When a servo motor's brake closes, its lined disc is squeezed against a plate that doesn't turn. Design that plate. Its rubbing face meets a lining from 102 to 127.5 mm diameter, pressed with 1,524 N, and takes half of a 61 N m braking torque. On the same face it rests on three 10 mm posts on a 69.5 mm radius, 120° apart, and is held to them by M6 countersunk screws with 13.44 mm heads. A housing wall lies 7.1 mm beyond the rubbing face and leaves a 158 mm round room; a rotating hub 50.4 mm across passes through the middle. The gap of the brake is only 0.3 mm, so the plate's flatness counts. Volume: 6,000 a year.

A flat ring does the whole job, so it is blanked from S235 and then ground, because a warped face would eat into the 0.3 mm gap. Lining and posts bear on the same face, so the plate's thickness doesn't enter the gap. Zinc protects the steel.

The ring is 155 mm outside, which covers the posts out to radius 74.5 and leaves 1.5 mm to the housing. The bore is 84 mm: it clears the hub widely and still backs the lining's inner edge with 9 mm to spare.

At 5.8 mm thick, the plate stays 1.3 mm off the wall. The screws have to be flush for the same reason. Their 90° countersinks go 3.4 mm deep and leave 2.4 mm of straight hole below. Each screw bears a third of the spring force, 508 N.

The part in build123d (millimetres):

```python
"""Fixed plate. Its countersunk back lies on z = 0, toward the housing wall; the rubbing face is at z = 5.8."""

import math
from build123d import *

CLEAR = {2.5: 2.9, 3: 3.4, 4: 4.5, 5: 5.5, 6: 6.6, 8: 9}
BRAKE_D = 155
PLATE_T = 5.8
PLATE_BORE_D = 84
POST_R = 69.5
POST_ANGLES = (90, 210, 330)
SINK_D = 13.44
UP = (Align.CENTER, Align.CENTER, Align.MIN)
FLIP = Rot(180, 0, 0)


def polar(r, angle):
    return r * math.cos(math.radians(angle)), r * math.sin(math.radians(angle))


def circle_of(r, angles, z=0):
    return [Pos(*polar(r, a), z) for a in angles]


def plain_ring(outer_d, bore_d, length):
    with BuildPart() as ring:
        Cylinder(outer_d / 2, length, align=UP)
        Hole(bore_d / 2)
    return ring.part


with BuildPart() as plate:
    add(plain_ring(BRAKE_D, PLATE_BORE_D, PLATE_T))
    with Locations(*[p * FLIP for p in circle_of(POST_R, POST_ANGLES)]):
        CounterSinkHole(CLEAR[6] / 2, SINK_D / 2, counter_sink_angle=90)

result = plate.part
```
